Wanted: the plate that joins a stepper motor to a gear case and closes the case. Datum: the gear ring's rear face, z = 0, +z to the motor.

Gear side: the ring, Ø42.3, seats flat on the plate and has a 31 mm bore. In that bore lies a loose washer whose rear face is at z = −1.4. Four M2.5 screws arrive at radius 18.3 (0°, 90°, 180°, 270°), with tips at z = 4.8. A Ø2.5 dowel stands 2.5 mm proud at the same radius, 105°.

Motor side: NEMA 17, pilot Ø21.97 × 2, four M3 threads on a 31 mm square. The motor is fixed first, before the ring goes on. Its Ø8 pinion passes through.

The housing leaves 43.5 mm across the flats and 52.8 mm across the cut corners. The motor's stall reaction is 0.35 N·m. Make 2,000 a year.

The pinion's place depends on two pilots being true to each other. I mill the plate from 6061-T6 with both pilots and all holes in one set-up, face it to thickness and anodise it.

The front pilot is Ø30.97 and 1.2 mm high, which leaves the washer 0.2 mm of play. The 22 mm bore centres the motor and lets the pinion through.

The gear ring covers part of each motor screw, so these are countersunk M3 in 6.8 mm sinks and lie flush. They also fix the corners. With a 6.3 mm cut like a usual motor frame, the sinks would leave 0.14 mm of edge; with 5.3 mm they leave 0.8 mm, and the plate still clears the housing.

At 5.5 mm thick the plate gives the M2.5 screws 4.8 mm of thread. The dowel enters a blind 2.6 mm hole, loose enough that the pilot alone does the centring.

The part in CadQuery (millimetres):

```python
"""Motor plate."""

from math import cos, radians, sin, tan
import cadquery as cq

M3_CLEAR = 3.4
LEAD = 0.3
SLIP = 0.03
DRILL_POINT = 118
CASE_PILOT = 31
CASE_R = 18.3
CASE_SCREW = 2.5
DOWEL_ANGLE = 105
DOWEL_HOLE = 2.6
DOWEL_HOLE_L = 3
MOTOR_PLATE_T = 5.5
MOTOR_PLATE_PILOT = 1.2
MOTOR_PLATE_CORNER = 5.3
SINK_D = 6.8
FRAME = 42.3
MOTOR_SQUARE = 31
MOTOR_PILOT = 22


def polar(r, angle):
    return r * cos(radians(angle)), r * sin(radians(angle))


DOWEL = polar(CASE_R, DOWEL_ANGLE)

POINT = 0.5 / tan(radians(DRILL_POINT / 2))  # a drill's point, for each mm of its diameter


def blind_hole(d, depth):
    """A drilled hole along +z with its point."""
    return (
        cq.Workplane("XZ")
        .polyline([(0, 0), (d / 2, 0), (d / 2, depth), (0, depth + POINT * d)])
        .close()
        .revolve(360, (0, 0), (0, 1))
    )


dowel_hole = blind_hole(DOWEL_HOLE, DOWEL_HOLE_L)
plate = (
    cq.Workplane("XY")
    .rect(FRAME, FRAME)
    .extrude(MOTOR_PLATE_T)
    .edges("|Z")
    .chamfer(MOTOR_PLATE_CORNER)
    .faces("<Z")
    .workplane()
    .rarray(MOTOR_SQUARE, MOTOR_SQUARE, 2, 2)
    .cskHole(M3_CLEAR, SINK_D, 90)
    .faces("<Z")
    .workplane()
    .polarArray(CASE_R, 0, 360, 4)
    .hole(CASE_SCREW)
    .cut(dowel_hole.translate((DOWEL[0], DOWEL[1], 0)))
)
plate = (
    plate.faces("<Z")
    .workplane()
    .circle((CASE_PILOT - SLIP) / 2)
    .extrude(MOTOR_PLATE_PILOT)
    .faces("<Z")
    .workplane()
    .hole(MOTOR_PILOT)  # NEMA 17 pilot
    .faces("<Z")
    .edges()
    .chamfer(LEAD)
    .faces(">Z")
    .edges(cq.selectors.RadiusNthSelector(-1))
    .chamfer(LEAD)
)

result = plate
```
